Under the frame of an indoor robot base hang eight uprights, two beside each wheel motor, and each holds the inner ends of two suspension links. Measure from the middle of the upright's lower end. A 20 mm wide cross rail lies 120 mm above, with two 5.1 mm locating holes 20 mm to either side along the rail, and M5 corner brackets tie the upright to it at one or both edges. The links' 14 mm pivot sleeves stand on one broad face, on its centre line, at heights of 15 and 55 mm; their M6 screws reach 9.2 mm past that face, and the two heights must repeat from post to post. Four of them also hold an equipment tray below, each with two M5 screws, 20 mm to either side. At worst the links bend the upright's top with 35 N m in the plane of the rail. We need 2,400 a year.

Everything here bolts on, so I saw the post from a three-cell slotted 6063 profile, 60 × 20 mm and 120 long. Its slots take nuts for brackets and pivots wherever they are needed, and its outer cores already lie 20 mm from the middle, where the tray screws and locating holes are.

At the bottom those cores are tapped M5, 12 deep. At the top they are opened to 5 mm, 6 deep, for pressed dowels that enter the rail's holes.

A nut in a slot can creep, which would upset the links' heights. So I drill 6.1 mm holes right through the post, in line with the middle slot, at 15 and 55 mm. The slot is 6.1 deep, so the last 3 mm of each pivot screw stands in its hole and fixes the height.

The 60 mm width faces the bending: 35 N m / 0.06 m puts about 580 N on the edges. The post is tumbled and anodised, with threads and dowel seats masked.

The part in build123d (millimetres):

```python
"""Post."""

import math
from build123d import *

WHEEL_D = 152
AXLE_Z = WHEEL_D / 2
FRAME_TOP = 195
CELL, CORE_D, CORNER_R = 20, 4.2, 1
SLOT_W, SLOT_LIP, SLOT_ROOM, SLOT_DEEP, WEB = 6.2, 1.6, 12, 6.1, 1.4
RAIL_UNDER = FRAME_TOP - CELL
POST_L = 120
POST_TAP = 12
DOWEL_D = 5
DOWEL_IN = 6
PILOT_PLAY = 0.1
TRAY_TOP = RAIL_UNDER - POST_L
LINK_PITCH = 40
LINK_DROP = 14
PIVOT_Z = {"upper": AXLE_Z + LINK_DROP + LINK_PITCH / 2, "lower": AXLE_Z + LINK_DROP - LINK_PITCH / 2}
UP = (Align.CENTER, Align.CENTER, Align.MIN)


def drilled(d, depth):
    """Half section of a blind hole that runs along +z, with the drill's point."""
    with BuildSketch(Plane.XZ) as half:
        Polygon((0, 0), (d / 2, 0), (d / 2, depth), (0, depth + d / 2 * math.tan(math.radians(31))), align=None)
    return half.sketch


def profile(cells):
    """Section of a slotted profile, so many cells wide."""
    half, skew = CELL / 2, WEB / math.sqrt(2)
    floor, room = half - SLOT_DEEP, SLOT_ROOM / 2
    slot = [(SLOT_W / 2, half + 1), (SLOT_W / 2, half - SLOT_LIP), (room, half - SLOT_LIP), (room, room + skew), (floor - skew, floor)]
    void = [(half - floor, floor - skew), (half - room - WEB, room + WEB - skew), (half - room - WEB, half - SLOT_LIP)]
    with BuildSketch(mode=Mode.PRIVATE) as groove:
        Polygon(*[(-x, y) for x, y in slot], *slot[::-1], align=None)
        fillet(groove.vertices().group_by(Axis.Y)[0], 2)
    with BuildSketch() as section:
        RectangleRounded(cells * CELL, CELL, CORNER_R)
        for k in range(cells):
            x = (k - (cells - 1) / 2) * CELL
            with Locations(*[Location((x, 0), turn) for turn in [0, 180] + [90] * (k == 0) + [-90] * (k == cells - 1)]):
                add(groove.sketch, mode=Mode.SUBTRACT)
            with Locations((x, 0)):
                Circle(CORE_D / 2, mode=Mode.SUBTRACT)
            if k:
                right = [(u, -v) for u, v in void[::-1]] + void
                with Locations((x - half, 0)):
                    Polygon(*right, *[(-u, -v) for u, v in right], align=None, mode=Mode.SUBTRACT)
    return section.sketch


POST_SEATS = [((k * CELL, 0, POST_L), (0, 0, -1), DOWEL_D, DOWEL_IN) for k in (-1, 1)]
POST_HOLES = [((0, -CELL / 2, z - TRAY_TOP), (0, 1, 0), 6 + PILOT_PLAY, CELL) for z in PIVOT_Z.values()]  # the pivot screws' tips stand in them

with BuildPart() as post:
    extrude(profile(3), POST_L)
    with GridLocations(2 * CELL, 0, 2, 1):
        Cylinder(5 / 2, POST_TAP, align=UP, mode=Mode.SUBTRACT)  # M5 for the tray
    for at, way, d, depth in POST_HOLES + POST_SEATS:
        revolve(Plane(at, z_dir=way) * drilled(d, depth), Axis(at, way), mode=Mode.SUBTRACT)

result = post.part
```
